- One of two levers that close on a hot sprue. Datum: its pivot, with the jaw open. The gripper's centre line is 10.25 mm inboard.
- Pivot: 3 mm coiled pin between cheeks 8.15 mm apart.
- Piston: dome of 12 mm radius, 16.5 mm behind, its top 0.7 mm inboard. It pushes outward with up to 90 N over 4.9 mm.
- Body stops: open, a face from 2.1 mm inboard at 5 mm behind to 1.0 inboard at 9 behind. After 17° of swing, a face that starts on the centre line, 1.9 mm ahead, and rakes back 25° from square to that line.
- Spring: 6.1 mm across, its end 3.75 mm outboard and 6.4 ahead, lying crosswise. It bows rearward as the jaws close.
- Pad: 25.5 x 7.4 mm, its back 7.3 mm inboard of the pivot and leaning 14.5° outward. Three rubber studs at 10 mm pitch, the middle one 22.95 mm along; 2.8 mm necks for a 2.5 mm wall, 3.6 mm heads.
- No paint; 12,000 a year.

Paint is barred and die-casting alloys anodise poorly, so the jaw is milled from 6061-T6 and anodised black. It is 8 mm thick, which leaves 0.15 mm of play between the cheeks. Its 3.2 mm hole turns directly on the pin.

The tail's inner face tapers 7°, to stand nearly square to the piston at mid-stroke. Its thin part sees 90 x 5.3 / (8 x 3.1² / 6) = 37 MPa, which is low for this alloy. A land and a heel are cut to lie flat on the two body stops. The roots of tail and heel have 5.5 mm radii, so one 10 mm cutter can follow the outline.

The spring sits in a 6.4 mm pocket, flared 10° toward the tip to clear the spring as it bows. Three 2.8 mm holes take the pad's studs. Dished mouths 3.8 mm wide lead the heads in, and 4.2 mm counterbores give them room to spring out behind the 2.5 mm wall.

CAD program (CadQuery, mm):

```python
"""Jaw. Origin on its pivot, x outboard, y rearward along the pad's seat. The open jaw of the brief is turned 14.5° from this, about +z."""

from math import cos, radians, sin, sqrt, tan
import cadquery as cq

EDGE = 0.3  # edge break
PIVOT_PITCH = 20.5
CORE_FRONT = 1.9  # pivots to the point of the slot's floor in the nose
CORE_RAKE = 25
CORE_HALF_W = 6.8  # to the slot's floor in the flank, at the pivots
CORE_FLARE = 15
JAW_T = 8
JAW_OPEN = 14.5  # of the pad's seat to the centre line
JAW_SWING = 17  # until the heel lands on the body's core
JAW_HOLE_D = 3.2  # H7, runs on the pin where it has sprung open between the cheeks
JAW_SEAT = 7.3  # pivot to the pad's seat
JAW_TIP = 35.7
TIP_W = 2.7
TIP_R = 1
JAW_BACK = 6.2  # pivot to the back of the tail
SHOULDER_Y = 3
SHOULDER_R = 8
TAIL_Y = 18.3  # centre of the tail's round end
TAIL_R = 1.2
TAIL_TAPER = 7  # square to the piston at half stroke
TAIL_ROOT_Y = 10.5
ROOT_R = 5.5  # of the tail and the heel; one 10 mm cutter roughs and finishes the outline
STOP_Y = (5, 9)  # the land that lies on the core's flank when the jaw is open
BOSS_R = 3  # pivot to the heel's root
STUD_HOLE_D = 2.8
STUD_LEAD_R = 2  # a ball-shaped lead-in in the seat, wider than a stud's head
STUD_LEAD_RISE = 0.6  # of the ball's centre over the seat
STUD_BORE_D = 4.2
POCKET_D = 6.4  # guides a third of the spring
FLARE_D = 6  # opens the pocket's mouth toward the tip, where the spring bows
FLARE_START = 2  # from the pocket's floor
FLARE_LEAN = 10
PAD_L = 25.5
STUDS = 3
STUD_PITCH = 10
STUD_NECK = 2.5  # the wall that a stud passes
SPRING_Y = -6.4
SPRING_FITTED = 28
PIVOT_X = PIVOT_PITCH / 2
PAD_Y = PAD_L / 2 - JAW_TIP
FLARE_SLOPE = tan(radians(CORE_FLARE))
TAIL_END = cq.Vector(JAW_BACK - TAIL_R, TAIL_Y)


def turn(v, angle):
    """The vector turned about +z, in degrees."""
    c, s = cos(radians(angle)), sin(radians(angle))
    return cq.Vector(v.x * c - v.y * s, v.x * s + v.y * c)


POCKET_FLOOR = turn(cq.Vector(SPRING_FITTED / 2 - PIVOT_X, SPRING_Y), -JAW_OPEN)
POCKET_DIR = turn(cq.Vector(-1, 0), -JAW_OPEN)
POCKET = cq.Plane(POCKET_FLOOR, (0, 0, 1), POCKET_DIR)


def core_flank(y):
    """The point of the slot's floor in the right flank, so far behind the pivots."""
    return cq.Vector(CORE_HALF_W + y * FLARE_SLOPE, y)


def jaw_blank():
    """Finger, shoulder, tail, stop land and heel."""
    pivot = cq.Vector(PIVOT_X, 0)
    tip = cq.Vector(TIP_W - JAW_SEAT, -JAW_TIP)
    shoulder = cq.Vector(JAW_BACK, SHOULDER_Y)
    tail = TAIL_END + turn(cq.Vector(-TAIL_R, 0), -TAIL_TAPER)
    tail_root = cq.Vector(tail.x - (tail.y - TAIL_ROOT_Y) * tan(radians(TAIL_TAPER)), TAIL_ROOT_Y)
    # Open, the land lies on the core's flank; at the end of the swing, the heel lies on the core's front
    land = [turn(core_flank(y) - pivot, -JAW_OPEN) for y in reversed(STOP_Y)]
    heel_angle = CORE_RAKE + JAW_SWING - JAW_OPEN
    heel_offset = PIVOT_X * sin(radians(CORE_RAKE)) - CORE_FRONT * cos(radians(CORE_RAKE))
    heel_root = turn(cq.Vector(-sqrt(BOSS_R**2 - heel_offset**2), heel_offset), heel_angle)
    heel = cq.Vector(-JAW_SEAT, heel_root.y - (JAW_SEAT + heel_root.x) * tan(radians(heel_angle)))
    blank = (
        cq.Workplane("XY")
        .workplane(offset=-JAW_T / 2)
        .polyline(
            [tail, tail_root, *land, heel_root, heel, (-JAW_SEAT, -JAW_TIP), tip, shoulder, (JAW_BACK, TAIL_Y)]
        )
        .threePointArc((TAIL_END.x, TAIL_Y + TAIL_R), (tail.x, tail.y))
        .close()
        .extrude(JAW_T)
    )
    for corner, radius in ((tip, TIP_R), (shoulder, SHOULDER_R), (tail_root, ROOT_R), (heel_root, ROOT_R)):
        nearest = cq.selectors.NearestToPointSelector(corner.toTuple())
        blank = blank.edges("|Z").edges(nearest).fillet(radius)
    return blank


jaw = jaw_blank().faces("|Z").edges().chamfer(EDGE)  # leads it in between the cheeks
for side in (">Z", "<Z"):
    jaw = jaw.faces(side).workplane(origin=(0, 0, 0)).cskHole(JAW_HOLE_D, JAW_HOLE_D + 2 * EDGE, 90)

# The pad's studs are pulled through dished holes into counterbores in the outer flank
jaw = (
    jaw.copyWorkplane(cq.Workplane("YZ", origin=(JAW_BACK, PAD_Y, 0)))
    .rarray(STUD_PITCH, STUD_PITCH, STUDS, 1)
    .cboreHole(STUD_HOLE_D, STUD_BORE_D, JAW_BACK + JAW_SEAT - STUD_NECK)
)
stud_leads = (
    cq.Workplane("YZ", origin=(-JAW_SEAT - STUD_LEAD_RISE, PAD_Y, 0))
    .rarray(STUD_PITCH, STUD_PITCH, STUDS, 1)
    .sphere(STUD_LEAD_R)
)
jaw = jaw.cut(stud_leads)

# The two spring pockets are in line when the jaws are open; their flared mouths clear the bowed spring
pocket = cq.Workplane(POCKET).circle(POCKET_D / 2).extrude(SPRING_FITTED / 2)
flare_rim = cq.Wire.makeCircle(FLARE_D / 2, POCKET_FLOOR + POCKET_DIR * FLARE_START, POCKET_DIR)
flare = cq.Solid.extrudeLinear(
    cq.Face.makeFromWires(flare_rim), turn(POCKET_DIR, FLARE_LEAN) * (SPRING_FITTED / 2)
)
jaw = jaw.cut(pocket).cut(cq.Workplane(obj=flare))

result = jaw
```
